- Last wheel of a small valve actuator's gear train; it turns the output shaft at up to 57 rpm and 1.8 N m, both ways.
- Datum: shoulder of the output shaft, z = 0.
- Shaft: square, 9.45 mm across flats, corners turned to 12 mm, 5.6 mm long up to a snap clip.
- Mating pinion: 17 teeth, module 0.6, 20°, axis 23.1 mm away, teeth from z = -0.4 to 6.1. A larger wheel on the same pinion shaft begins at z = 6.1 and overlaps this part.
- Backlash in the mesh: about 0.08 mm.
- Greased for life in a sealed case.
- 2,000 a year.

The centre distance settles the teeth: 2 x 23.1 / 0.6 - 17 = 60, on a 36 mm pitch circle. The tooth force is then 1,800 / 18 = 100 N.

A thickness of 5.5 mm leaves 0.1 mm of float under the clip and 0.6 mm below the overlapping wheel. Tooth bending is 100 / (5.5 x 0.6 x 0.42) ≈ 72 MPa, low for 42CrMo4. Nitriding is there for wear, and it hardens the teeth with little distortion.

The blank is turned, and its 9.5 mm square is broached with 1 mm corner radii, which clear the shaft's 12 mm corners. The gear is then hobbed. Each tooth is 0.04 mm thin, this wheel's half of the backlash. The faces are flat, without a hub, so the hob runs out freely on both sides.

The model, in CadQuery:

```python
"""Output gear."""

from math import acos, cos, degrees, pi, radians, sin, tan
import cadquery as cq

SQUARE = 9.5
SQUARE_R = 1
MODULE = 0.6
BACKLASH = 0.08
OUTPUT_Z = 60
OUTPUT_T = 5.5


def polar(r, angle):
    return r * cos(radians(angle)), r * sin(radians(angle))


def gear_outline(teeth):
    """Involute spur teeth of 20 degrees with round roots, one tooth centred on +x."""
    pitch, pressure = MODULE * teeth / 2, radians(20)
    base = pitch * cos(pressure)
    foot, tip = max(base, pitch - MODULE), pitch + MODULE

    def half_tooth(r):
        a = acos(base / r)
        return degrees((pi * MODULE - BACKLASH) / (4 * pitch) + tan(pressure) - pressure - tan(a) + a)

    outline = cq.Workplane("XY").moveTo(*polar(foot, -half_tooth(foot)))
    for k in range(teeth):
        mid, step = 360 * k / teeth, 360 / teeth
        rise, fall = ([polar(r, mid + side * half_tooth(r)) for r in (foot, pitch, tip)] for side in (-1, 1))
        outline = (
            outline.threePointArc(rise[1], rise[2])
            .threePointArc(polar(tip, mid), fall[2])
            .threePointArc(fall[1], fall[0])
            .threePointArc(polar(pitch - 1.25 * MODULE, mid + step / 2), polar(foot, mid + step - half_tooth(foot)))
        )
    return outline.close()


square = cq.Workplane("XY").rect(SQUARE, SQUARE).extrude(OUTPUT_T).edges("|Z").fillet(SQUARE_R)

result = gear_outline(OUTPUT_Z).extrude(OUTPUT_T).cut(square)
```
